Keep hall dust out of a belt drive on the side of a robot's shoulder, where a plastic cover meets a milled aluminium face. The cover's foot follows a belt-shaped outline round two circles: radius 76.5 mm at the joint's axis, taken as the origin, and radius 53.5 mm at x = 125. Its wall is 2.5 mm thick, with 10 mm bosses for M3 screws at (58, ±61.5) and (96, ±54.5). Round the joint, a bore of 143 mm diameter leaves the face only from radius 71.5 outward. A cast window for the motor also opens the face: 64.4 mm square with corners rounded to 5.2 mm, centred at x = 134.9 and turned by 41°, so that one corner points almost along x and reaches 53.2 mm from the small circle's centre. There is no water and no pressure. Each robot has two such joints between cover and face, so 24 seals are needed a year.

A printed foot on a milled face leaves small gaps, and only dust has to be stopped, so a flat seal is enough. I choose 1 mm NBR sheet: soft enough to take up the foot's unevenness, and not harmed by a trace of gear grease.

The outline is the cover's own, and the band is 2.5 mm wide, as wide as the wall that presses on it. Round the joint its inner edge is at radius 74, so it stays on the metal outside the 143 mm bore. At the far end the motor window's corner is in the way. The band lies between 51 and 53.5 mm from the small circle's centre, and with that centre at x = 125 the corner reaches 53.2: along some 9 mm the seat would narrow to as little as 0.3 mm, and dust could get in. So I put the small circle 3 mm further out, at x = 128. From there the corner reaches only 50.2 mm, and the band clears it by 0.8 mm. I ask the designers of the cover and of the casting to move the small circle of the cover's foot and of the casting's edge out by the same 3 mm; the gasket is drawn to suit, and the screws stay where they are. No gasket should be cut before both have done so: the foot at x = 125 ends at 178.5, and the band's far end begins only at 179, so there it would seal nothing.

At each screw the band grows into a 10 mm round under the boss, with a 3.4 mm hole. The screws then clamp through rubber and can't tilt the cover, and they hold the gasket in place during fitting.

The shape is laser-cut; 24 a year would not pay for a cutting die. It is symmetrical, so it fits either side of the robot.

The model, in CadQuery:

```python
"""Shoulder gasket."""

import math
import cadquery as cq

CLEAR = {3: 3.4, 4: 4.5, 5: 5.5, 6: 6.6, 8: 9, 10: 11, 12: 13.5, 16: 17.5}  # ISO 273 medium


def outline(circles, inset=0):
    """The outline that goes round two circles (x, y, radius) on the x axis like a belt, drawn in by inset."""
    (x0, _, r0), (x1, _, r1) = circles
    angle = math.acos((r0 - r1) / (x1 - x0))
    c, s = math.cos(angle), math.sin(angle)
    r0, r1 = r0 - inset, r1 - inset
    return (
        cq.Workplane("XY")
        .moveTo(x0 + r0 * c, r0 * s)
        .threePointArc((x0 - r0, 0), (x0 + r0 * c, -r0 * s))
        .lineTo(x1 + r1 * c, -r1 * s)
        .threePointArc((x1 + r1, 0), (x1 + r1 * c, r1 * s))
        .close()
    )


COVER_WALL = 2.5
GASKET = 1
SHOULDER_TAIL = 128  # so far out, the band clears the corner of the motor window
BOSS_D = 10

circles = [(0, 0, 76.5), (SHOULDER_TAIL, 0, 53.5)]
screws = [(58, -61.5), (58, 61.5), (96, -54.5), (96, 54.5)]

bosses = cq.Workplane("XY").pushPoints(screws).circle(BOSS_D / 2).extrude(GASKET)
holes = cq.Workplane("XY").pushPoints(screws).circle(CLEAR[3] / 2).extrude(GASKET)

gasket = (
    outline(circles).extrude(GASKET)
    .cut(outline(circles, COVER_WALL).extrude(GASKET))
    .union(bosses)
    .cut(holes)
)

result = gasket
```
